Power, signals and air enter a welding robot at the back of its base, through this panel. Positions (u, v) count from its centre, seen from behind: u left, v down.
- Base: face at least 212 × 135, opening 172 × 104; six M5 threads at u −94, 0, 94 and v ±59, with a gasket.
- Two cable sockets at (−68, 0) and (−28, 0): bodies 25 × 57, two M4 each at v ±36.
- Three M16 × 1.5 fittings at (20, 38), (46, 38), (72, 38).
- M5 earth stud at (−1, 38).
- Battery hatch centred on (44, −16): four M4 at ±36, ±30; a battery, 38 wide and 52 high, passes through with its clamp, 58 wide and 12 high, across its middle.
- Circuit board behind it on four M3 spacers, at ±33, ±23 from the hatch's centre.
- Fittings are put in from outside, without nuts.
- Must earth to the base. Spatter, dust, plugs pulled by hand. 3,000 a year.

Sockets and fittings are screwed in from outside without nuts, so the plate itself has to hold the threads. At 4 mm it gives an M4 nearly six turns and an M16 × 1.5 more than two and a half, and it doesn't flex when a plug is pulled.

Mild steel S235 is laser cut to 210 by 133, at least 1 inside the base's face all round, then drilled and tapped in a jig. The sockets' windows are 26 by 58.

The hatch window is the tight spot. It is 64 by 56 to pass the battery and clamp, yet the board's spacers stand only 33 and 23 from its centre. Corners rounded to 14 leave metal for their M3 threads.

Powder coat keeps off rust, but it also insulates. The spots round the earth stud and under the six base screws are masked and stay bare, so the panel earths itself as it is screwed on.

CAD program (FreeCAD, mm):

```python
"""Connector panel."""

import FreeCAD as App
import Part
from FreeCAD import Vector


def moved_by(centre, spots):
    return [(centre[0] + u, centre[1] + v) for u, v in spots]


def corners(u, v):
    return [(u, v), (-u, v), (-u, -v), (u, -v)]


CLEAR = {3: 3.4, 4: 4.5, 5: 5.5, 6: 6.6, 8: 9, 10: 11, 16: 18}
BOX_HALF = 106
PANEL_SCREWS = [(u, v) for u in (-94, 0, 94) for v in (-59, 59)]
PANEL_T = 4
PANEL_SIZE = (2 * BOX_HALF - 2, 133, 5)
PANEL_SOCKETS, SOCKET_WINDOW, SOCKET_SCREWS = [(-68, 0), (-28, 0)], (26, 58), [(0, -36), (0, 36)]
PANEL_PORTS, EARTH_AT = [(20, 38), (46, 38), (72, 38)], (-1, 38)
HATCH_AT = (44, -16)
HATCH_WINDOW = (64, 56, 14)
HATCH_SCREWS = corners(36, 30)
BOARD_SCREWS = corners(33, 23)


def rounded_rectangle(centre, length, width, radius):
    """A closed wire in the XY plane."""
    spots = moved_by(centre, corners(length / 2 - radius, width / 2 - radius))
    arcs = [
        Part.makeCircle(radius, Vector(x, y, 0), Vector(0, 0, 1), 90 * i, 90 * (i + 1))
        for i, (x, y) in enumerate(spots)
    ]
    edges = []
    for i, arc in enumerate(arcs):
        edges.append(Part.makeLine(arcs[i - 1].Vertexes[-1].Point, arc.Vertexes[0].Point))
        edges.append(arc)
    return Part.Wire(edges)


def plate(outline, thick, *holes):
    """A flat piece; holes: pairs of spots and a diameter."""
    wires = list(outline)
    for spots, d in holes:
        for x, y in spots:
            wires.append(Part.Wire([Part.makeCircle(d / 2, Vector(x, y, 0))]))
    face = Part.makeFace(wires, "Part::FaceMakerBullseye")
    return face.extrude(Vector(0, 0, thick))


PANEL_TAPS = [
    ([spot for centre in PANEL_SOCKETS for spot in moved_by(centre, SOCKET_SCREWS)]
     + moved_by(HATCH_AT, HATCH_SCREWS), 4),
    (PANEL_PORTS, 16),
    ([EARTH_AT], 5),
    (moved_by(HATCH_AT, BOARD_SCREWS), 3),
]

outline = [rounded_rectangle((0, 0), *PANEL_SIZE)]
for centre in PANEL_SOCKETS:
    outline.append(rounded_rectangle(centre, *SOCKET_WINDOW, 3))
outline.append(rounded_rectangle(HATCH_AT, *HATCH_WINDOW))

result = plate(outline, PANEL_T, (PANEL_SCREWS, CLEAR[5]), *PANEL_TAPS)
Part.show(result)
```
